Owners open this cover to reach a mower's keypad and height dial, and want to read the display with it shut. Sizes are behind the drive axle, from the centreline, and above ground.

The control well is open from 66 to 243 and to ±52, and drains itself. A seat round it, 2.6 below the mower's back, runs from the stop key's pocket at 63.5 to the hinge, and to ±56.1. The back is crowned: at its side edges it is 251 up at 70, 257 at 153, 253 at 253, and on the centreline 3.2 higher.

The hinge axis is at 253, 249.5 up. A screwed-on bar, 10 wide, ends at ±45.5 and leaves room round the axis, 4.9 wide and 4.8 high, from ±30 outward. Slots 5.8 wide at ±47.9 pass its ends. Behind them, notches 5.6 wide lead into the hollow under the back. The well's rear wall, just ahead of the axis, can serve as an end stop. It should open to about 100°, and people will push it further.

Sun, rain, gloves. 30,000 a year.

Reading the display through it asks for a clear plastic, and being forced past its stop asks for a tough one. That is polycarbonate, moulded in polished halves. It must be a UV-stabilised grade, for the plain one yellows and turns brittle in the sun.

The plate fills the seat: 2.6 mm thick, flush with the crowned back, and 0.8 mm narrower than the seat on each side. Its front part stands 1 mm proud, as styling. In the middle of the front edge a notch 21.5 mm deep leaves 20 mm of the well open, to get a finger under the lid. Gloves ask for that much: a big fingertip in a work glove is 15 to 18 mm thick, so an opening of 12 mm would be 3 to 6 mm too tight. Rain gets in there too, but the well drains.

Two ribs, 4 mm thick at ±47.9 mm, stiffen the sides and run down to the hinge. Each carries a 4.6 mm pin pointing inward, moulded in one with it, which the bar holds down. So the hinge needs no separate pins. The ribs are thicker than the plate, so its polished top will sink along them. The display ends at ±22 and stays clear, and over each rib the mould has a band of fine texture, 10 mm wide, to hide the marks.

Each rib runs on 17.6 mm past the axis as a tail. At 100° the tails meet the well's rear wall, and a push is shared by both. They meet it only 15 mm below the axis, so a push at the lid's free edge, 188 mm from the axis, loads each pin with about seven times its force. Polycarbonate cracks at sharp roots, so the pins and ribs have radii: 0.4 mm at the pins, which is all the room beside the bar, and 0.8 mm where the ribs run under the plate. Only at the plate's rear edge do the ribs' corners stay sharp, and there such a push squeezes them.

The model, in CadQuery:

```python
"""Lid."""

import math
import cadquery as cq

DECK = ((-215, 94), (-181, 124.5), (-150, 149), (-120, 169), (-86, 187), (-50, 204), (0, 223), (70, 240), (140, 247), (213, 248.5), (300, 242), (378, 229), (440, 214))
DECK_DROP = 5  # the deck falls by this much to y = 160
SPINE_TOP = ((-110, 219.5), (-60, 230), (0, 240), (70, 251), (153, 257), (253, 253), (320, 245), (400, 232))
SPINE_HALF = ((-110, 61), (-50, 63), (70, 62), (250, 58), (400, 55))
SPINE_FOOT = ((-110, 77), (-50, 80), (10, 82), (80, 82), (233, 75), (400, 63))
WELL = (66, 243, 52)
LID_HALF = 55.5
LID_T = 2.2
HINGE = (253, 249.5)
LID_PIN_D, LID_RIB_Y, LID_RIB_T = 4.6, 47.9, 4
PIN_COVE, RIB_COVE = 0.4, 0.8  # radii at the pins' roots, and where the ribs run under the plate
BOTH = (-1, 1)


def tan(degrees):
    return math.tan(math.radians(degrees))


def whole(half, axis=1):
    """An outline from its half; that coordinate changes its sign. Sharp corners on the middle line fall away."""
    other = [tuple(-v if k == axis else v for k, v in enumerate(c)) for c in half[::-1] if c[axis]]
    return [c for c in half if c[axis] or c[2]] + other


def outline(at, corners, inset=0.0):
    """A closed wire of lines and arcs on the workplane, set in by inset."""
    spots = [cq.Vector(c[0], c[1], 0) for c in corners]
    hand = math.copysign(1, sum(a.cross(b).z for a, b in zip(spots, spots[1:] + spots[:1])))
    ends = []
    for k, spot in enumerate(spots):
        come, go = (spot - spots[k - 1]).normalized(), (spots[(k + 1) % len(spots)] - spot).normalized()
        turn = math.atan2(come.cross(go).z, come.dot(go))
        left = cq.Vector(-come.y - go.y, come.x + go.x, 0).normalized()
        tip = spot + left * (hand * inset / math.cos(turn / 2))
        radius = max(corners[k][2] - hand * math.copysign(1, turn) * inset, 0.3) if corners[k][2] else 0
        reach = radius * abs(math.tan(turn / 2))
        middle = tip + left * math.copysign(radius / math.cos(turn / 2) - radius, turn)
        ends.append((tip - come * reach, middle, tip + go * reach, radius))
    path = at.moveTo(ends[0][0].x, ends[0][0].y)
    for k, (start, middle, end, radius) in enumerate(ends):
        if k:
            path = path.lineTo(start.x, start.y)
        if radius:
            path = path.threePointArc((middle.x, middle.y), (end.x, end.y))
    return path.close()


def curve(rows):
    return cq.Edge.makeSpline([cq.Vector(x, v, 0) for x, v in rows], parameters=[x for x, _ in rows])


def level(rows, x, below=0.0):
    """The rows' size at x, or that of the parallel curve so far below."""
    line = curve(rows)
    way = line.tangentAt(x, mode="parameter")
    return line.positionAt(x, mode="parameter").y - below * math.hypot(1, way.y / way.x)


def stations(first, last, count):
    return [first + (last - first) * k / (count - 1) for k in range(count)]


def deck_z(x, y=0.0):
    return level(DECK, x) - DECK_DROP * (y / 160) ** 2


def spine_body(w):
    sections = []
    for x in stations(-110, 400, 14):
        half, foot = level(SPINE_HALF, x), level(SPINE_FOOT, x)
        top, base = level(SPINE_TOP, x, w) + w, deck_z(x, foot) + 0.3
        out = cq.Vector(foot - half, base - top, 0).normalized() * 12
        corners = [(0, 120, 0), (foot + out.x, 120, 0), (foot + out.x, base + out.y, 0), (half, top, 4), (0, top + 4, 700 / 2)]
        sections.append(outline(cq.Workplane("YZ", origin=(x, 0, 0)), whole(corners, 0), w).val())
    return cq.Workplane(obj=cq.Solid.makeLoft(sections))


def lid_plan():
    """The notch in the front edge leaves 20 of the well open, for a finger in a work glove."""
    return whole([(WELL[0] + 20, 0, 0), (WELL[0] + 20, 20, 4), (WELL[0] - 1.5, 28, 3), (WELL[0] - 1.5, LID_HALF - 0.2, 2), (HINGE[0] - 6, LID_HALF - 0.2, 1), (HINGE[0] - 6, 0, 0)])


def lid_rib_plan(side):
    root, tip = -0.12, -0.12 + 20 * tan(0.7)
    return (
        cq.Workplane("XY", origin=(HINGE[0] - 66.15, side * LID_RIB_Y, HINGE[1] + 10))
        .rect(168 - 2 * root, LID_RIB_T - 2 * root)
        .workplane(offset=-20)
        .rect(168 - 2 * tip, LID_RIB_T - 2 * tip)
        .loft(ruled=True)
    )


def under_plate(edge):
    """The edges at which the ribs meet the underside of the plate."""
    c = edge.Center()
    return HINGE[0] - 136 < c.x < HINGE[0] - 7 and abs(abs(c.y) - LID_RIB_Y) < 3 and 253.3 < c.z < 255.8


def pin_root(edge):
    """The edges at which the pins meet the ribs."""
    c = edge.Center()
    return math.dist((c.x, c.z), HINGE) < 1 and 44 < abs(c.y) < 47


def make_lid():
    """Each rib runs on past the pin as a tail, which meets the back of the well's wall when the lid is open."""
    x, z = HINGE
    # The rib's front end is about 2 deep, which leaves room for its radius
    rib = [(x - 135, z + 5, 0), (x - 134.8, z + 2.4, 0), (x - 4, z - 6.3, 20), (x + 17.6, z - 5.35, 1.8), (x + 17.6, z - 1.6, 1.8), (x + 9, z + 0.5, 6), (x + 2.5, z + 4, 5), (x - 7, z + 4.2, 0), (x - 70, z + 6.8, 0)]
    step = outline(
        cq.Workplane("XY", origin=(0, 0, 240)),
        whole([(50, 0, 0), (50, 70, 0), (143, 70, 0), (171, 29, 8), (171, 0, 0)]),
    ).extrude(24)
    lid = (
        outline(cq.Workplane("XY", origin=(0, 0, 235)), lid_plan())
        .extrude(35)
        .intersect(spine_body(0).union(spine_body(-1).intersect(step)))
        .cut(spine_body(LID_T + 0.4))
    )
    for side in BOTH:  # over each, the mould has a band of fine texture, 10 wide
        lid = lid.union(outline(cq.Workplane("XZ"), rib).extrude(60, both=True).intersect(lid_rib_plan(side)))
    lid = lid.edges().filter(under_plate).fillet(RIB_COVE)
    for side in BOTH:
        pin = cq.Workplane("XZ", origin=(x, side * 38, z)).circle(LID_PIN_D / 2).extrude(-side * (LID_RIB_Y - 38))
        lid = lid.union(pin)
    return lid.edges().filter(pin_root).fillet(PIN_COVE)


result = make_lid()
```
